Design the short axle that supports one side of a robot's upper arm. All heights count from a reducer's flange face. Below it is a centring recess, 20 mm wide and 6 mm deep. On it lies a steel lever 11 mm thick with a 17 mm bore, which must be centred on the reducer by this part. Above, from 12 to 24 mm, a needle cup in the arm runs directly on the axle; it has a 12 mm bore and no inner ring. The arm swings to and fro through about 120° and loads the bearing with up to 4.6 kN at peak torque. The bearing is greased. Each arm has one, so 200 are needed a year.

Needles without an inner ring need a hard, ground track, while the shank has to survive pressing and bending. Case-hardening steel 16MnCr5 gives a hard skin over a tough core. The part is turned, hardened and ground.

The journal is 11.99 mm in diameter and 15 mm long. It starts 1 mm before the needle cup and ends 2 mm after it, so the needles never run over an edge. The load acts 7 mm above the lever: 4.6 kN × 7 mm = 32 N m, or 190 MPa in a 12 mm shank. A 0.8 mm cone at the foot softens the step there and ends before the cup begins.

The shank is 17.04 mm, a press fit of 0.04 mm through the full 11 mm of the lever. Below it a 19.98 mm spigot, 4 mm long, centres the lever in the reducer's recess. Its shoulder stops the stub from being pulled through.

The part in build123d (millimetres):

```python
"""Stub. Centres the crank, the steel lever, on its reducer and carries one side of the upper arm."""

import math
from build123d import *

SLIP = 0.01
PRESS = 0.04
LEAD = 0.5
OUTPUT_CENTRE = 20
STUB_JOURNAL, STUB_ROOT = 15, 0.8  # its length, and the chamfer at its foot
CRANK_T = 11
STUB_SEAT = 17
HN1212 = (12, 18, 12, 2, 21)  # the needle cup's bore, outside diameter and width, then the needles' diameter and number


def closed(edges):
    face = Face(Wire(edges))
    return face if face.normal_at().Z > 0 else -face


def rounded(*corners, bevel=False):
    """A polygon of (x, y) or (x, y, radius); with bevel the third value is a chamfer."""
    points, turns = [Vector(c[0], c[1]) for c in corners], []
    for k, (p, c) in enumerate(zip(points, corners)):
        r, u, v = c[2] if len(c) > 2 else 0, (points[k - 1] - p).normalized(), (points[(k + 1) % len(points)] - p).normalized()
        half = math.acos(max(-1, min(1, u.dot(v)))) / 2
        run = r if bevel or not r else r / math.tan(half)
        turns.append((p + u * run, p + (u + v).normalized() * (r / math.sin(half) - r) if r else p, p + v * run))
    edges = []
    for (a, m, b), after in zip(turns, turns[1:] + turns[:1]):
        if (a - b).length > 1e-6:
            edges.append(Edge.make_line(a, b) if bevel else Edge.make_three_point_arc(a, m, b))
        if (b - after[0]).length > 1e-6:
            edges.append(Edge.make_line(b, after[0]))
    return closed(edges)


def lathe(*corners):
    """A half section of (diameter, z) or (diameter, z, chamfer), to revolve about Z."""
    return Plane.XZ * rounded(*((c[0] / 2, *c[1:]) for c in corners), bevel=True)


journal, end = HN1212[0] - SLIP, CRANK_T + STUB_JOURNAL
with BuildPart() as stub:
    revolve(lathe((0, -4), (OUTPUT_CENTRE - 2 * SLIP, -4, LEAD), (OUTPUT_CENTRE - 2 * SLIP, 0), (STUB_SEAT + PRESS, 0), (STUB_SEAT + PRESS, CRANK_T, 0.3), (journal, CRANK_T, STUB_ROOT), (journal, end, 0.8), (0, end)))

result = stub.part
```
